- Sets how deep a bevel ring gear sits in its pinion, in a robot's wrist.
- It goes on a 44.99 mm journal, between a ball bearing and the gear.
- Bearing: 45 × 58 × 7 mm. Its inner ring is about 49 mm across at the face and turns with the journal; the outer ring stands still.
- The gear's flat face is 9 mm from the bearing at the nominal setting, and the right distance differs from wrist to wrist.
- Load along the axis: about 150 N from the tool's weight. The gear's own thrust pushes away from this part.
- Packed in grease. Two per arm, 200 a year.

The part is a sleeve whose length is the adjustment. The model shows it at its nominal finished length, 9 mm. Grinding only shortens it, and some wrists need more than 9 mm, so it is turned to 9.5 mm, and its end is then ground until gear and pinion mesh correctly.

Its outside is 49 mm, which matches the shoulder of the bearing's inner ring. Anything much larger would rub on the standing parts of the bearing. The bore is 45.1 mm, so it slides over the journal by hand and can come off again for grinding.

That leaves a wall just under 2 mm and, between the 0.5 mm chamfers, some 140 mm² of end face. With 150 N on it the pressure is about 1.1 MPa, so plain C45 tube will do, unhardened and easy to grind.

The model, in build123d:

```python
"""Ring spacer. Z runs along the journal from the wrist's centre: the bearing's face is at 44, the gear's at 53."""

import math
from build123d import *

def centres(stage):
    return stage[0] * (stage[1] + stage[2]) / 2


EDGE = 0.5
FRONT_STAGE = (0.8, 20, 50)
SHAFT_X = 16
CARTRIDGE_X = SHAFT_X + centres(FRONT_STAGE)
FORK_BEARING = (37, 44)
RING_SPACER, RING_SPACER_BORE = (FORK_BEARING[1], (49, CARTRIDGE_X + 9)), 45.1
ORIGIN = [(0, 0)]


def outline(points):
    """A sketch through (x, y) corners; a third number rounds the corner."""
    runs = []
    for before, here, after in zip([points[-1], *points], points, [*points[1:], points[0]]):
        corner = Vector(here[:2])
        if len(here) == 2:
            runs.append([corner])
            continue
        a, b = ((Vector(p[:2]) - corner).normalized() for p in (before, after))
        half = math.acos(a.dot(b)) / 2
        leg, crown = here[2] / math.tan(half), here[2] / math.sin(half) - here[2]
        runs.append([corner + a * leg, corner + (a + b).normalized() * crown, corner + b * leg])
    return joined(runs)


def joined(runs):
    """A sketch of corners (one point) and arcs (three points), joined by straight lines."""
    edges = []
    for run, after in zip(runs, [*runs[1:], runs[0]]):
        if len(run) == 3:
            edges.append(Edge.make_three_point_arc(*run))
        if (Vector(run[-1]) - Vector(after[0])).length > 1e-6:
            edges.append(Edge.make_line(run[-1], after[0]))
    face = Face(Wire(edges))
    return face if face.normal_at().Z > 0 else joined([run[::-1] for run in runs[::-1]])


def spun(profile, at=ORIGIN, on=Plane.XY, mode=Mode.ADD):
    """Revolves a (radius, level) profile about the normal at each place."""
    face = Plane.XZ * (profile if isinstance(profile, Face) else outline(profile))
    solid = revolve(face, Axis.Z, mode=Mode.PRIVATE)
    add([solid.moved(on.location * Pos(*p)) for p in at], mode=mode)


def stepped(steps):
    """Corners of a turned contour: a first level, then (diameter, to level) or (diameter, to diameter, to level)."""
    level, points = steps[0], []
    for step in steps[1:]:
        points += [p for p in ((step[0] / 2, level), (step[-2] / 2, step[-1])) if p not in points]
        level = step[-1]
    return points


def contour(outside, inside=0):
    """The half section of a turned piece, with a chamfer on each square edge that stands out, at the bore too."""
    inside = inside if isinstance(inside, tuple) else (outside[0], (inside, outside[-1][-1]))
    ring, points = [Vector(p) for p in stepped(outside) + stepped(inside)[::-1]], []
    for before, here, after in zip([ring[-1], *ring], ring, [*ring[1:], ring[0]]):
        a, b = before - here, after - here
        if here.X > 0 and b.normalized().cross(a.normalized()).Z > 0.99 and min(a.length, b.length) > 1.5 * EDGE:
            points += [here + a.normalized() * EDGE, here + b.normalized() * EDGE]
        else:
            points.append(here)
    return [(p.X, p.Y) for p in points]


def turned(outside, inside=0):
    spun(contour(outside, inside))


outside = RING_SPACER
inside = RING_SPACER_BORE

with BuildPart() as piece:
    turned(outside, inside)

result = piece.part
```
